Design the insulating body of a press-fit backplane header; 200,000 a year. Datum, in mm: board face z 0, first column y 0, centreline x 0.

- Contacts enter from above: 9 rows at 1.35 across x, 10 columns at 1.90 along y. Each is 0.18 thick, with shoulders 1.05 wide at z 2.1 to 2.5, a 0.66 body, barbs of 0.76 and 0.80 at z 1.4 and 1.85, and a tinned tail 0.49 wide that mustn't be scraped. Blades end at z 7.0.
- The receptacle needs a 14.2 channel, stops at z 2.5 and pushes 65 N. Centre its last 0.3, 3 before the blades. Beyond y 18.5, stay below z 8.5.
- A 3.6 steel pin enters from below at (-2.8, 21.4): flange 5.4 x 1.2 on the board, knurl 3.70, crests 3.78, up to z 3.2. The board takes its side load.
- Coding key at (2.8, 21.4): octagon 4.6 across flats, 2.0 deep, 2.3 tab front to rear, 2.0 stem.
- V-0, -55 to +85 °C.

Ninety fine slots at this volume mean injection moulding. PPS-GF40 is stiff, takes up little water and comes in V-0 grades. Everything opens up or down from a parting line at z 2.1, with 0.5° of draft on the walls.

Each slot is 0.70 wide, so the barbs bite 0.03 and 0.05 a side. Its middle is opened to 0.54 x 0.28 for the tail. The shoulders rest on a ledge at z 2.1. Only 0.25 of plastic separates neighbouring seats, so filling must be tried.

The walls rise to 11.8. Their bevels take in about 0.4 a side, and the channel is straight from about 11.1, 4.1 above the blades. Four rails carry the 65 N at about 2 MPa.

The guide block stops at 7.8 and is cored from below, which leaves a 1.2 roof under the key. The 3.8 bore clears the knurl; six ribs at its foot, 3.64 across, grip it. None faces the thin front wall.

The model, in CadQuery:

```python
"""Housing."""

from math import cos, radians, sqrt, tan
import cadquery as cq

ROWS, COLUMNS = 9, 10
ROW_PITCH, COLUMN_PITCH = 1.35, 1.9
GROUP = 3  # rows that one pair and its ground take
DRAFT = 0.5
WIDTH = 16.6
FRONT, REAR = -COLUMN_PITCH / 2, 24.3
PARTING = 2.1
STANDOFF, FLOOR = 0.4, 2.5
CHANNEL = 14.2  # mating face, the family's own: takes its nine-row receptacle
WALL_TOP, WALL_END = 11.8, (COLUMNS - 0.5) * COLUMN_PITCH
LEAD_W, LEAD_H, TOP_R = 0.5, 0.8, 0.2
STEP_Z, STEP = 5.2, 0.15  # the walls' open ends stand back above this height
CUT_BACK = 0.4  # their top corners are bevelled
BASE_W, WALL_R, FLOOR_R = 13.3, 0.9, 0.25
RAIL, OUTER_RAIL = 0.4, 0.5
RIBS, RIB_Y, RIB_PITCH = 4, 0.7, 2 * COLUMN_PITCH
RIB = 0.8
FOOT_Y = 15.4
BLOCK_W, BLOCK_Y, BLOCK_TOP = 11.8, 18.7, 7.8
SLOPE_Y, SLOPE_Z = 21.8, 2.7
GROOVE_END = 21.0  # the grooves beside the block run down to the floor
GUIDE_X, GUIDE_Y = 2.8, 21.4  # pin on the left, key pocket on the right
KEY_AF, KEY_DEPTH, KEY_GAP = 4.6, 2.0, 2.3  # pocket for a coding key; none is fitted
KEY_HOLE = 2.0  # for the key's stem
MARK_AT, MARK_R, MARK_DEPTH = (-5.0, 19.7), 0.5, 0.2  # orientation mark
CORE_W, CORE_L, CORE_ROOF, CORE_R = 4.0, 3.2, 1.2, 0.3  # coring under the key pocket
HEEL_X, HEEL_W = 6.85, 1.0  # coring under the grooves and slopes
HEELS = [(19.7, 2.0, 1.3), (22.5, 1.4, 3.2)]  # place, length and depth of each
BORE, BORE_LEAD = 3.8, 0.2  # clears the pin, which comes from below, and its knurl's crests
CRUSH_RIBS, CRUSH_W, CRUSH_D, CRUSH_TOP = 6, 0.3, 3.64, 3.0  # only these grip the knurl, down where the floor backs the bore
RECESS_W = 5.7  # takes the pin's flange, and is open to the rear
SLOT_W, SLOT_Z = 0.7, 1.1  # grips the barbs and the edges of the contact's body
PASS_W, PASS_L = 0.54, 0.28  # the middle of the slot, which the tinned eye passes untouched
SEAT_W = 1.1  # takes the shoulders, flush with the floor
MOUTH_L, MOUTH_H = 0.44, 0.2  # leads the contact into its slot
RELIEF_W, RELIEF_L = 0.9, 0.7  # air round the contact's neck
STRIP = 0.18
FLANGE_H = 1.2
EDGE = 0.1
GRID = [((row - (ROWS - 1) / 2) * ROW_PITCH, column * COLUMN_PITCH) for column in range(COLUMNS) for row in range(ROWS)]
ON_BASE = (True, True, False)
FROM_FRONT = (True, False)


def coring():
    """The pockets in the underside of the guide block."""
    cores = (
        cq.Workplane("XY", origin=(GUIDE_X, GUIDE_Y, 0))
        .rect(CORE_W, CORE_L)
        .extrude(BLOCK_TOP - KEY_DEPTH - CORE_ROOF, taper=2 * DRAFT)
    )
    for y, length, depth in HEELS:
        cores = cores.union(
            cq.Workplane("XY")
            .pushPoints([(-HEEL_X, y), (HEEL_X, y)])
            .rect(HEEL_W, length)
            .extrude(depth, taper=2 * DRAFT)
        )
    return cores.edges().filter(lambda e: e.Center().z > EDGE).fillet(CORE_R)


def underside():
    """The room under floor and walls, between rails and ribs."""
    wall_x = (WIDTH + EDGE) / 2
    room = (
        cq.Workplane("XZ", origin=(0, FOOT_Y, 0))
        .moveTo(BASE_W / 2, 0)
        .lineTo(WIDTH, 0)
        .lineTo(WIDTH, PARTING)
        .lineTo(wall_x, PARTING)
        .threePointArc(
            (wall_x - WALL_R + WALL_R * sqrt(0.5), PARTING - WALL_R * sqrt(0.5)),
            (wall_x - WALL_R, PARTING - WALL_R),
        )
        .lineTo(BASE_W / 2, PARTING - WALL_R)
        .close()
        .extrude(FOOT_Y - FRONT)
        .mirror("YZ", union=True)
    )
    ribs = (
        cq.Workplane("XY")
        .pushPoints([(0, RIB_Y + k * RIB_PITCH) for k in range(RIBS)])
        .box(2 * WIDTH, RIB, PARTING, centered=ON_BASE)
    )
    rails = (
        cq.Workplane("XY", origin=(0, FRONT, 0))
        .rarray(GROUP * ROW_PITCH, 1, ROWS // GROUP - 1, 1)
        .rect(RAIL, WALL_END - FRONT, centered=FROM_FRONT)
        .extrude(STANDOFF)
    )
    under_floor = (
        cq.Workplane("XY", origin=(0, FRONT, 0))
        .rect(BASE_W - 2 * OUTER_RAIL, WALL_END - FRONT, centered=FROM_FRONT)
        .extrude(STANDOFF)
        .cut(rails)
    )
    return room.cut(ribs).union(under_floor)


def slot():
    """The way of one contact through the floor: mouth, seat for the shoulders, grip, and passage for the eye."""
    way = (
        cq.Workplane("YZ", origin=(0, 0, FLOOR - MOUTH_H))
        .polyline([(-STRIP / 2, 0), (STRIP / 2, 0), (MOUTH_L / 2, MOUTH_H), (-MOUTH_L / 2, MOUTH_H)])
        .close()
        .extrude(SEAT_W / 2, both=True)
    )
    for w, l, low in (SEAT_W, STRIP, PARTING), (SLOT_W, STRIP, SLOT_Z), (PASS_W, PASS_L, STANDOFF):
        way = way.union(cq.Workplane("XY", origin=(0, 0, low)).box(w, l, FLOOR - low, centered=ON_BASE))
    return way


lean = tan(radians(DRAFT))

# Body, drafted both ways from the parting line
housing = (
    cq.Workplane("XY", origin=(0, FRONT, PARTING))
    .rect(WIDTH, REAR - FRONT, centered=FROM_FRONT)
    .extrude(WALL_TOP - PARTING, taper=DRAFT)
    .moveTo(0, 0)
    .rect(WIDTH, REAR - FRONT, centered=FROM_FRONT)
    .extrude(-PARTING, taper=DRAFT)
)

# Step down to the guide block, and the step and cut corner of the walls' open ends
housing = housing.cut(
    cq.Workplane("YZ")
    .polyline([
        (WALL_END, BLOCK_TOP), (REAR, BLOCK_TOP), (REAR, WALL_TOP),
        (WALL_END - (WALL_TOP - BLOCK_TOP) * lean, WALL_TOP),
    ])
    .close()
    .extrude(WIDTH, both=True)
)
housing = housing.cut(
    cq.Workplane("YZ")
    .polyline([
        (FRONT, STEP_Z), (FRONT + STEP, STEP_Z),
        (FRONT + STEP + (WALL_TOP - CUT_BACK - STEP_Z) * lean, WALL_TOP - CUT_BACK),
        (FRONT + STEP + CUT_BACK, WALL_TOP), (FRONT, WALL_TOP),
    ])
    .close()
    .extrude(WIDTH, both=True)
)

# Channel, with a groove on each side of the block
block = (
    cq.Workplane("XY", origin=(0, BLOCK_Y, FLOOR))
    .rect(BLOCK_W, REAR, centered=FROM_FRONT)
    .extrude(WALL_TOP - FLOOR, taper=DRAFT)
)
spread = (WALL_TOP - FLOOR) * lean
channel = (
    cq.Workplane("XY", origin=(0, FRONT - 1 - spread, WALL_TOP))
    .rect(CHANNEL + 2 * spread, GROOVE_END - FRONT + 1 + 2 * spread, centered=FROM_FRONT)
    .extrude(FLOOR - WALL_TOP, taper=DRAFT)
)
housing = housing.cut(channel.cut(block))
housing = (
    housing.edges("|Y")
    .filter(lambda e: abs(e.Center().z - FLOOR) < EDGE and e.Length() > GROOVE_END)
    .fillet(FLOOR_R)
)

# Lead-in on the wall tops
housing = housing.cut(
    cq.Workplane("XZ", origin=(0, WALL_END, WALL_TOP - LEAD_H))
    .polyline([(-CHANNEL / 2, 0), (CHANNEL / 2, 0), (CHANNEL / 2 + LEAD_W, LEAD_H), (-CHANNEL / 2 - LEAD_W, LEAD_H)])
    .close()
    .extrude(WALL_END - FRONT)
)
housing = housing.faces(">Z").edges("|Y").fillet(TOP_R)

# Sloped rear corners
housing = housing.cut(
    cq.Workplane("YZ")
    .polyline([(REAR, SLOPE_Z), (REAR, BLOCK_TOP), (SLOPE_Y, BLOCK_TOP)])
    .close()
    .extrude(WIDTH, both=True)
    .cut(block)
)

# Key pocket, open to front and rear
spread = KEY_DEPTH * lean
housing = housing.cut(
    cq.Workplane("XY", origin=(GUIDE_X, GUIDE_Y, BLOCK_TOP))
    .transformed(rotate=(0, 0, 22.5))
    .polygon(8, (KEY_AF + 2 * spread) / cos(radians(22.5)))
    .extrude(-KEY_DEPTH, taper=DRAFT)
)
housing = housing.cut(
    cq.Workplane("XY", origin=(GUIDE_X, GUIDE_Y, BLOCK_TOP))
    .rect(KEY_GAP + 2 * spread, 2 * (GUIDE_Y - WALL_END) + 2 * spread)
    .extrude(-KEY_DEPTH, taper=DRAFT)
)
housing = housing.cut(
    cq.Workplane("XY", origin=(GUIDE_X, GUIDE_Y, 0)).circle(KEY_HOLE / 2).extrude(BLOCK_TOP)
)

# Seat of the guide pin: recess, bore, crush ribs and their lead-in
housing = housing.cut(
    cq.Workplane("XY", origin=(-GUIDE_X, GUIDE_Y, 0))
    .circle(RECESS_W / 2)
    .extrude(FLANGE_H)
    .moveTo(0, 0)
    .rect(RECESS_W, RECESS_W, centered=FROM_FRONT)
    .extrude(FLANGE_H)
)
seat = (-GUIDE_X, GUIDE_Y, FLANGE_H)
housing = (
    housing.cut(cq.Workplane("XY", origin=seat).circle(BORE / 2).extrude(BLOCK_TOP))
    .union(
        cq.Workplane("XY", origin=seat)
        .polarArray(BORE / 2, 0, 360, CRUSH_RIBS)
        .rect(CRUSH_W, CRUSH_W)
        .extrude(CRUSH_TOP - FLANGE_H)
    )
    .cut(cq.Workplane("XY", origin=seat).circle(CRUSH_D / 2).extrude(BLOCK_TOP))
    .cut(
        cq.Workplane(
            obj=cq.Solid.makeCone(
                CRUSH_D / 2 + BORE_LEAD, CRUSH_D / 2 - BORE_LEAD, 2 * BORE_LEAD, pnt=cq.Vector(*seat)
            )
        )
    )
)

# Orientation mark
housing = housing.cut(
    cq.Workplane("XY", origin=(*MARK_AT, BLOCK_TOP))
    .transformed(rotate=(0, 0, -90))
    .polygon(3, 2 * MARK_R)
    .extrude(-MARK_DEPTH)
)
housing = housing.cut(underside()).cut(coring())

# Contact slots, each over a relief
housing = housing.cut(
    cq.Workplane("XY", origin=(0, 0, STANDOFF))
    .pushPoints(GRID)
    .rect(RELIEF_W, RELIEF_L)
    .extrude(SLOT_Z - STANDOFF)
)
way = slot().val()
housing = housing.cut(cq.Workplane("XY").pushPoints(GRID).eachpoint(lambda loc: way.moved(loc)))

result = housing
```
